Air inlet block at the rear of a clamp's cylinder.

Datum: the cylinder plug's rear face and the cylinder axis, mm.
- The plug's rear face is 38.5 across and has a round pilot 16 across and 8 long, with an M6 thread 11.6 deep in its end
- Air enters the plug through a 2 mm hole 12.3 from the axis, and that hole may end up at any angle
- Seals available: O-rings 16 × 2 and 29 × 2
- Hose port: G1/8 in the top face, 13.5 left of the axis
- An M3 nozzle, 4 long, must meter the air on its way in
- The block is set in line with a front cap 40 wide and 45 high, then fixed from behind with an M6 × 16 screw; the head may not protrude
- Pressure: 6 bar at most; weld spatter outside

Batch total for a year: 1,200.

Because the plug's air hole can stop anywhere round the axis, the joint face has a circular recess 33 mm across and 1.5 mm deep. The two O-rings lie in it and leave a ring room between them, which always meets the hole.

At 6 bar this room pushes the block off with 0.6 × π/4 × (33² − 16²) = 393 N, light work for one M6 screw. Its head sits in a counterbore 8 mm deep, on 5.7 mm of metal behind the pilot's bore.

The block is 40 × 45 mm to match the front cap, and 22 mm long. From the G1/8 port a 3 mm drilling runs down 12.3 mm left of the axis, clear of pilot and screw. It meets a short hole from the ring room, tapped M3 for the nozzle.

All faces are flat and the holes come from three sides, so I mill it from 6061-T6 flat bar, joint face first, and anodise it.

CAD program (CadQuery, mm):

```python
"""Cylinder bottom."""

import cadquery as cq

PITCH = {2: 0.4, 2.5: 0.45, 3: 0.5, 4: 0.7, 5: 0.8, 6: 1, 8: 1.25}      # ISO 261, coarse
CLEARANCE = {2: 2.4, 2.5: 2.9, 3: 3.4, 4: 4.5, 6: 6.6}                  # ISO 273, medium
G18_D = 9.728
G18_DRILL = 8.8
BREAK, FINE_BREAK = 0.4, 0.3                                            # broken edges and lead-ins
BODY_W = 40
CAP_HIGH = 45
BOTTOM_L = 22
REAR_PORT_X = -13.5
REAR_PORT_Y = BOTTOM_L / 2
AIR_D, AIR_R, REAR_AIR_R = 3, 11.7, 12.3    # air drilling: its width, a radius that only sets the port's depth, and its distance from the axis
NOZZLE_TAP = 6
PORT_TAP, PORT_FLOOR = 7.4, AIR_R - AIR_D / 2 - 0.5
PORT_DRILL = CAP_HIGH / 2 - PORT_FLOOR
PILOT_D = 16
PILOT_SEAT = 8.3
GALLERY_D, GALLERY_DEPTH = 33, 1.5          # ring room between two O-rings, which joins the drillings at any angle
BOTTOM_BORE_D = 11
BOTTOM_BORE_DEPTH = 8


def tap_drill(size):
    return round(size - PITCH[size], 2) if size < 8 else 6.8


def tapped(body, place, size, thread, drilled, core=None):
    """A tapped hole at the given workplane: the thread, and the tap drill below it."""
    body = body.copyWorkplane(place).hole(size, thread)
    return body.copyWorkplane(place).hole(core or tap_drill(size), drilled)


bottom = (
    cq.Workplane("XY")
    .box(BODY_W, BOTTOM_L, CAP_HIGH, centered=(True, False, True))
    .faces(">Z").edges().chamfer(BREAK)
    .copyWorkplane(cq.Workplane("XZ"))
    .hole(GALLERY_D, GALLERY_DEPTH)
    .copyWorkplane(cq.Workplane("XZ", origin=(0, GALLERY_DEPTH, 0)))
    .hole(PILOT_D, PILOT_SEAT - GALLERY_DEPTH)
    .edges("%CIRCLE").edges(cq.selectors.RadiusNthSelector(0)).edges("<Y")
    .chamfer(FINE_BREAK)
    .copyWorkplane(cq.Workplane("ZX", origin=(0, BOTTOM_L, 0)))
    .cboreHole(CLEARANCE[6], BOTTOM_BORE_D, BOTTOM_BORE_DEPTH)
)

rear_port = cq.Workplane("XY", origin=(REAR_PORT_X, REAR_PORT_Y, CAP_HIGH / 2))
bottom = tapped(bottom, rear_port, G18_D, PORT_TAP, PORT_DRILL, G18_DRILL)

bottom = (
    bottom
    .copyWorkplane(cq.Workplane("XY", origin=(-REAR_AIR_R, REAR_PORT_Y, CAP_HIGH / 2)))
    .hole(AIR_D, CAP_HIGH / 2 + AIR_D)
)

nozzle = cq.Workplane("XZ", origin=(-REAR_AIR_R, GALLERY_DEPTH, 0))
bottom = tapped(bottom, nozzle, 3, NOZZLE_TAP, REAR_PORT_Y - GALLERY_DEPTH)

result = bottom
```
